A robot's forearm holds two small servo motors, each driving a belt. Each motor needs a carrier that lets a fitter tension the belt. The datum is the motor axis; x is across the forearm, y along it.

- Motor: 40 mm square flange, 6 mm thick, with a 30 mm pilot standing 2.5 mm high. Two 4.5 mm holes lie on a 46 mm circle, at 45° and 225°; the screws come from the motor's side.
- Forearm: four milled pads with M3 threads at x ±26, y ±11 mm.
- The belt runs along y. The motor must shift by 1.5 mm each way, then stay put.
- The motor pulley's flange, 35 mm across, turns 5.2 mm above the pads.
- Belt pull up to 47 N on the driving side, plus pretension.
- 900 a year, two in each robot.

Everything here is flat, so I cut it from S235 sheet on the laser and tap it afterwards. The pulley flange leaves 5.2 mm above the pads. A 4 mm sheet keeps 1.2 mm clear and still gives an M4 thread nearly six turns, which in steel is enough for a motor this small. No nuts are needed under the pulley, where nobody could hold them.

The centre hole is 30.2 mm and locates the motor by its pilot. The two M4 threads lie on the motor's diagonal.

Over the pads I cut four slots, 3.4 mm wide for M3 screws, with 3 mm between the centres of their ends. They lie along the belt, so the motor moves 1.5 mm either way and the screws then clamp it. The outline follows the motor and reaches out only to the slots: 61 × 41 mm, with at least 2.3 mm of metal round each slot.

The part in CadQuery (millimetres):

```python
"""Wrist motor plate."""

import cadquery as cq

CLEARANCE = {2: 2.4, 3: 3.4, 4: 4.5, 5: 5.5, 8: 9}
MOTOR_PILOT, MOTOR_BOLT_CIRCLE, MOTOR_SCREWS, MOTOR_SCREW = 30, 46, 2, 4
SMALL_PLATE_THICK = 4
SLOT_TRAVEL = 3
WRIST_PLATE = ((26, 12), (16, 16), (-16, 16), (-26, 12), (-26, -12), (-16, -16), (16, -16), (26, -12))
WRIST_PLATE_RADIUS = 4.5
WRIST_SLOTS = (22, 52)


def make_wrist_motor_plate():
    """The motor is piloted in it, and its slots let the belt be tensioned."""
    height, width = WRIST_SLOTS
    return (
        cq.Workplane("XY")
        .polyline(WRIST_PLATE)
        .close()
        .offset2D(WRIST_PLATE_RADIUS)
        .extrude(SMALL_PLATE_THICK)
        # motor pilot
        .faces(">Z")
        .workplane(origin=(0, 0, 0))
        .hole(MOTOR_PILOT + 0.2)
        # belt tensioning slots
        .faces(">Z")
        .workplane(origin=(0, 0, 0))
        .rarray(width, height, 2, 2)
        .slot2D(SLOT_TRAVEL + CLEARANCE[3], CLEARANCE[3], 90)
        .cutThruAll()
        # motor screws
        .faces(">Z")
        .workplane(origin=(0, 0, 0))
        .polarArray(MOTOR_BOLT_CIRCLE / 2, 45, 360, MOTOR_SCREWS)
        .hole(MOTOR_SCREW)
    )


result = make_wrist_motor_plate()
```
